Before a robot locks onto a tool, two small inductive switches must see that the tool plate is close enough. They are ordinary 5 mm switches with a range of 1.5 mm on steel, and their faces lie 0.2 mm behind the robot's mating face. The tool plate is aluminium, 38 mm thick, so each switch needs something better to look at.

The two places are 27 mm to either side of the plate's middle line and 5 mm in from its flat edge. A pocket wall runs 6 mm away on the inner side. The plate can be bored to suit. Nothing may stand above its face, since the two faces bear on each other. There is no load beyond vibration, in oil mist. We use 600 a year.

Aluminium cuts an ordinary inductive switch's range to less than half, so the target is steel. Free-cutting 11SMnPb30 suits a small plain pin turned from bar, and blackening protects it a little from rust.

Its diameter is 4.96 mm, for a 5 mm reamed hole. That matches the switch's face and leaves 2.5 mm of aluminium to the plate's edge. A much larger target would break into that edge.

Nothing pulls on the pin, so it is glued, and the 0.04 mm of play is room for the adhesive. The 8 mm length gives the glue a long wall to hold. The last millimetre tapers by 0.4 mm on the radius, which helps it start in the hole. The top is faced square, to sit level with the plate.

CAD program (CadQuery, mm):

```python
"""Sensor target."""

import cadquery as cq

GLUE_PLAY = 0.04
TARGET_D, TARGET_L = 5, 8

TARGET_R = (TARGET_D - GLUE_PLAY) / 2
TARGET_OUTSIDE = [(TARGET_R - 0.4, -TARGET_L), (TARGET_R, 1 - TARGET_L), (TARGET_R, 0)]


def turned(profile):
    """Revolves a list of (r, z) about the z axis."""
    return cq.Workplane("XZ").polyline(profile).close().revolve(360, (0, 0), (0, 1))


result = turned([(0, -TARGET_L), *TARGET_OUTSIDE, (0, 0)])
```
